The indicator lamp of a curtain robot sits on the circuit board, 8 mm behind the case's face. Its light has to show as a small, even dot in that face.

Heights from the board's front, all on one axis:
- Lamp: the space kept for it is 2.5 across and 1.1 high.
- Case front: a 2.2 hole from 6.2 to 8.2.
- The piece is fitted into the case front from inside, before the board is there, and must stay put while the case is closed over the board.
- It must not press on the board or stand proud of the face.
- Dry rooms, no load. Yearly need: 50,000.

Light has to cross about 8 mm and end in a 2 mm dot, so I use a solid guide in clear polycarbonate, moulded in a polished tool.

The foot is a cup, 2.8 mm across inside and 1.2 deep, that stands over the lamp. The light enters through its flat ceiling, 0.3 mm above the lamp; what strikes the cup's wall passes out through it and is lost to the dot. It ends 0.2 mm above the board, so closing the case doesn't press on it. From 5 mm across, the body narrows to 3.2 and leads the light forward.

A 2 mm spigot enters the case's hole with 0.1 mm per side for adhesive. The shoulder behind it meets the case's inner face and sets the depth. The tip stays 0.3 mm under the outer face, clear of scratches, and its edge is bevelled for easy entry.

The model, in build123d:

```python
"""Light pipe. Bonded in the shell, over the lamp."""

from build123d import *

FRONT = 21.2
SEAT_GAP = 0.1  # per side of the spigot: the bond line
WALL = 2
LAMP_D = 2.2
BOARD_T, BOARD_BACK = 1.6, -11.4
BOARD_FRONT = BOARD_BACK - BOARD_T


def outline(*corners):
    """A polygon; a corner's third number is its radius."""
    points = [c[:2] for c in corners]
    if sum(a[0] * b[1] - a[1] * b[0] for a, b in zip(points, points[1:] + points[:1])) < 0:
        points.reverse()
    with BuildSketch() as sketch:
        Polygon(*points, align=None)
        for u, v, *radius in corners:
            if radius:
                fillet(sketch.vertices().sort_by_distance((u, v, 0))[0], radius[0])
    return sketch.sketch


def turned(*corners):
    """An outline of (radius, z), revolved about z."""
    with BuildPart() as part:
        revolve(Plane.XZ * outline(*corners), Axis.Z)
    return part.part


FACE = FRONT + BOARD_FRONT
FACE_IN = FACE - WALL
LAMP_FOOT = 0.2

r, tip, collar, hollow = LAMP_D / 2 - SEAT_GAP, FACE - 0.3, FACE_IN - 0.05, 1.4

result = turned((0, tip), (r - 0.15, tip), (r, tip - 0.3), (r, collar), (r + 0.6, collar), (hollow + 1.1, hollow + 0.4), (hollow + 1.15, LAMP_FOOT),
              (hollow, LAMP_FOOT), (hollow - 0.05, hollow), (0, hollow))
```
